Pallets enter and leave a palletizing cell on two pairs of low roller lanes, and a hand truck drives in between the lanes of a pair. Each lane needs an end piece that stops the pallet and guides the truck. Origin: the lane's outer face, near its end; y points back toward the cell, x away from the truck's path.

- Lane: outer face on x = 0, on a side channel 47 mm wide that ends at y = −22. The deck beside it has its inner edge at x = −172 and stops at y = 35.
- A steel plate on the floor, 4 mm thick, carries the part, which is welded to it along its foot, except for the last 45 mm beside the side channel, where there is no plate.
- Pallet runner: x = −176 to −76, underside at 85 mm, 22 mm thick. On the truck's raised forks it hangs at 100 mm.
- The truck's path is centred on x = −476; its forks are 550 mm across.
- Push from the driven rollers: 750 N.
- Used on left and right lanes, 120 a year.

The top must be above 85 mm to catch the runner and below 100 mm to let a lifted pallet out. With the 4 mm plate beneath, a strip 89 mm high ends at 93 mm: 8 mm of catch and 7 mm of clearance.

One strip of 4 mm S235, laser cut and bent twice, does both jobs. A leg lies along the lane's outer face, a front wall crosses at y = −75, and a slanted leg runs back to the lane's inner edge. Between two lanes the slants narrow the truck's way from about 720 to 600 mm.

The runner meets the inner end of the slanted leg, which stands only 30° from the push. The sideways share is 380 N at 85 mm height. If 85 mm of the foot carries it, the stress is about 140 MPa.

The strip has no top or bottom of its own, so turned over it fits the other lane.

The model, in CadQuery:

```python
"""Lane end stop. It stops the pallet, and its slanted leg leads the truck's wheels in. Turned over for the left lane.
z = 0 is at half its height, 48.5 mm above the floor."""

import cadquery as cq

LANE_STOP_T = 4
LANE_STOP_H = 93


def folded(line, t, height):
    """Sheet along a middle line that turns clockwise, bent to an inside radius of its thickness (a quarter more from 3 mm)."""
    radius = t if t < 3 else 1.25 * t
    line = [cq.Vector(*p) for p in line]
    runs = [(b - a).normalized() for a, b in zip(line, line[1:])]
    outer, inner = [], []
    for corner, before, after in zip(line, [runs[0], *runs], [*runs, runs[-1]]):
        mitre = cq.Vector(-before.y - after.y, before.x + after.x) * (t / 2 / (1 + before.dot(after)))
        outer.append((corner + mitre).toTuple()[:2])
        inner.append((corner - mitre).toTuple()[:2])

    sheet = cq.Workplane("XY").polyline(outer + inner[::-1]).close().extrude(height / 2, both=True)
    for corners, r in ((inner, radius), (outer, radius + t)):
        for x, y in corners[1:-1]:
            sheet = sheet.edges("|Z").edges(cq.selectors.NearestToPointSelector((x, y, 0))).fillet(r)
    return sheet


result = folded(
    [(LANE_STOP_T / 2, 22), (LANE_STOP_T / 2, -75), (-115, -75), (-174, 25)],
    LANE_STOP_T,
    LANE_STOP_H - LANE_STOP_T,
)
```
